In a panel without circuit breaker, a rigid conductor joins each lower contact to the busbar. The origin is the lower contact's flat top, which is 40 mm across and has an M10 stud 23 mm high. Its nut has a washer 22 mm across. The busbar's top face lies 180 mm higher, and its M10 thread is 78.3 mm away sideways. Between 130 and 140 mm up, a resin shelf leaves only a round hole of 69 mm about the stud's axis. The panel feeds voltage transformers, so the normal current is tiny, but a fault can bring 20 kA for 3 s. It works in dry air in a sealed tank, and 450 are needed a year.

Flat copper bar, 25 × 10 mm, is bent twice into a C; no tool of its own is needed for 450 a year. The fault sets the section: 20,000 / 250 = 80 A/mm², about 130 K in 3 s.

The upright leg stands on the side away from the busbar, with its centre 26 mm from the stud. That is the sum of half the washer, the 10 mm inside bend and half the bar: 11 + 10 + 5, so the nut seats on flat copper. The leg's outer corners then lie √(31² + 12.5²) = 33.4 mm from the axis and pass the shelf's hole of 34.5 mm radius. Both ends have an 11 mm hole and run 15 mm past it.

The part in OpenSCAD (millimetres):

```openscad
// Metering link. Panel 1 has no interrupters: this bar joins the service contact to the busbar.

$fn = 96;

CLEAR_10 = 11;
BAR_T = 10;
LINK_W = 25;
LINK_BACK = 26;
LINK_END = 15;
BOTTLE_Z = 1035;
BUS_Z = 1210;
BUS_BACK = 35;
SHUNT_LEFT = 70;
SHUNT_L = norm([SHUNT_LEFT, BUS_BACK]);
eps = 0.01;

mid = BAR_T / 2;
top = BUS_Z + BAR_T - BOTTLE_Z;

// The section of the bar in (x, z), bent twice at the inside radius r.
module folded(t, r) {
    bend = r + t / 2;  // radius of the centre line
    left = -LINK_BACK - t;

    intersection() {
        difference() {
            offset(r = r + t) bend_centres(bend);
            offset(r = r) bend_centres(bend);
        }
        // The lower leg ends at the service contact, the upper one at the busbar.
        union() {
            translate([left, -t])
                square([LINK_END - left, top / 2 + 2 * t]);
            translate([left, top / 2])
                square([SHUNT_L + LINK_END - left, top / 2 + t]);
        }
    }
}

// Its left corners are the centres of the bends; its right side lies beyond both ends.
module bend_centres(bend) {
    translate([-LINK_BACK + bend, mid + bend])
        square([SHUNT_L + LINK_END + LINK_BACK, top - mid - 2 * bend]);
}

// Round, along z, at place (x, y).
module drill(d, z0, z1, place = [0, 0]) {
    translate([place[0], place[1], z0 - eps])
        cylinder(d = d, h = z1 - z0 + 2 * eps);
}

difference() {
    rotate([90, 0, 0])
        linear_extrude(height = LINK_W, center = true)
            folded(BAR_T, BAR_T);
    drill(CLEAR_10, 0, BAR_T);
    drill(CLEAR_10, top - mid, top + mid, [SHUNT_L, 0]);
}
```
